Two successive stages of a toy gearbox should use one and the same gear, 40,000 a year. Each stage reduces 44 to 14 at module 0.5, 20 degrees, with 14.5 mm between axes. All 14-tooth pinions in the train have a shift of +0.2.

It turns freely on a fixed 2.0 mm steel pin, at up to 940 rpm. The figures below cover both places, from the wall at the large gear's end:

- Far wall: 15.2 mm.
- Driving pinion's teeth: at least 0.5 to 3.0 mm.
- Driven gear's teeth: within 10.7 to 14.3 mm.
- Another gear's rim passes 4.6 mm from our axis, from 3.0 mm on.
- The frame has round cradles of 4.35 mm radius in which the gear must lie, near its final centre, until the pin is slid through.

The slower stage passes 17 N to the driven gear at a stall.

The large row has 44 teeth with a shift of -0.2, which balances the +0.2 of its driver. It is 1.8 mm thick, from 0.7 to 2.5 mm, inside the span that both drivers cover. The small row has 14 teeth with +0.2 and is 5 mm long, from 10.0 to 15.0 mm, so it spans the driven gear in either place.

The 17 N acts over 3.6 mm of tooth and gives about 30 MPa. Moulded acetal bears that and runs on greased steel.

Between the rows is a sleeve of 8.4 mm. It clears the passing rim by 0.4 mm and lies in the cradles only 0.15 to 0.23 mm off centre, as its draft narrows it to 8.24 mm at the pinion, so a pointed pin can pick the gear up. It is also wider than the pinion's tips.

The bore is 2.08 mm. A small collar stands 0.5 mm proud of the gated disc and takes the end thrust, so no gate mark rubs on the wall.

The part in FreeCAD (millimetres):

```python
"""Compound gear. z = 0 is its thrust face, 0.2 mm from the wall at the large gear's end; the small row lies toward +z."""

import FreeCAD as App
import Part
from FreeCAD import Vector
from math import acos, cos, pi, radians, sin, sqrt, tan

DRAFT = 0.6
SLOPE = tan(radians(DRAFT))
LEAD_IN = 0.3
BLEND = 0.5  # at the root of hubs and posts
THRUST_RISE = 0.5  # a gear runs on a collar that stands this far above the face with its gate marks
THRUST_D = (3.6, 4.6)  # the collar's face, on a 2 mm pin and on a thicker one
PIN_RUN_D = 2.08  # a gear's greased bore
MODULE = 0.5
PRESSURE = radians(20)
BACKLASH = 0.1
DEDENDUM = 1.3  # modules; the root is one arc of about R0.3
SHIFT = 0.2  # added to the small pinions, taken from their wheels
PINION_TEETH = 14
WHEEL_TEETH = 44
COMPOUND_DISC_T = 1.8
COMPOUND_SLEEVE_D = 8.4
COMPOUND_PINION_L = 5.0
COMPOUND_L = 14.8


def gear_outline(teeth, shift=0.0):
    """Involute spur outline with round roots and one tooth on +x."""
    pitch_r = MODULE * teeth / 2
    base_r = pitch_r * cos(PRESSURE)
    root_r, tip_r = pitch_r + MODULE * (shift - DEDENDUM), pitch_r + MODULE * (shift + 1)
    foot_r = max(base_r, root_r + 0.22)

    def half(r):
        flank = acos(min(base_r / r, 1))
        return (pi / 2 + 2 * shift * tan(PRESSURE) - BACKLASH / 2 / MODULE) / teeth + tan(PRESSURE) - PRESSURE - tan(flank) + flank

    def point(r, angle):
        return Vector(r * cos(angle), r * sin(angle), 0)

    flank = [(r, half(r)) for r in (foot_r, (foot_r + tip_r) / 2, tip_r)]
    step, edges = 2 * pi / teeth, []
    for k in range(teeth):
        rising = [point(r, k * step - a) for r, a in flank]
        falling = [point(r, k * step + a) for r, a in reversed(flank)]
        edges += [Part.Arc(*rising).toShape(), Part.makeLine(rising[-1], falling[0]), Part.Arc(*falling).toShape(),
                  Part.Arc(falling[-1], point(root_r, (k + 0.5) * step), point(foot_r, (k + 1) * step - half(foot_r))).toShape()]
    return Part.Face(Part.Wire(edges))


def toothed(teeth, shift, start, stop):
    return gear_outline(teeth, shift).translated(Vector(0, 0, start)).extrude(Vector(0, 0, stop - start))


def hub(d, root, end, blend):
    """Drafted boss on the z axis, d across at its root, where it blends into the face that it stands on."""
    foot = Vector(d / 2 + blend, 0, root)
    middle = Vector(d / 2 + blend - blend / sqrt(2), 0, root + blend - blend / sqrt(2))
    wall = Vector(d / 2, 0, root + blend)
    outline = Part.makePolygon([wall, Vector(d / 2 - (end - root) * SLOPE, 0, end), Vector(0, 0, end), Vector(0, 0, root), foot])
    profile = Part.Face(Part.Wire([Part.Arc(foot, middle, wall).toShape()] + outline.Edges))
    return profile.revolve(Vector(0, 0, 0), Vector(0, 0, 1), 360)


def bore(d, mouth, end):
    """Cutter for a through bore on the z axis with a lead-in at its mouth and at its end."""
    points = [(0, mouth), (d / 2 + LEAD_IN, mouth), (d / 2, mouth + LEAD_IN),
              (d / 2, end - LEAD_IN), (d / 2 + LEAD_IN, end), (0, end), (0, mouth)]
    profile = Part.Face(Part.makePolygon([Vector(x, 0, z) for x, z in points]))
    return profile.revolve(Vector(0, 0, 0), Vector(0, 0, 1), 360)


def thrust_collar(d, face, way):
    """Bevelled collar on the z axis, d across at its face, which looks toward way x z."""
    return Part.makeCone(d / 2, d / 2 + LEAD_IN, THRUST_RISE, Vector(0, 0, face), Vector(0, 0, -way))


disc_to, pinion_from = THRUST_RISE + COMPOUND_DISC_T, COMPOUND_L - COMPOUND_PINION_L
gear = thrust_collar(THRUST_D[0], 0, -1)
gear = gear.fuse(toothed(WHEEL_TEETH, -SHIFT, THRUST_RISE, disc_to))
gear = gear.fuse(hub(COMPOUND_SLEEVE_D, disc_to, pinion_from, BLEND))
gear = gear.fuse(toothed(PINION_TEETH, SHIFT, pinion_from, COMPOUND_L))
gear = gear.cut(bore(PIN_RUN_D, 0, COMPOUND_L))

result = gear.removeSplitter()
Part.show(result)
```
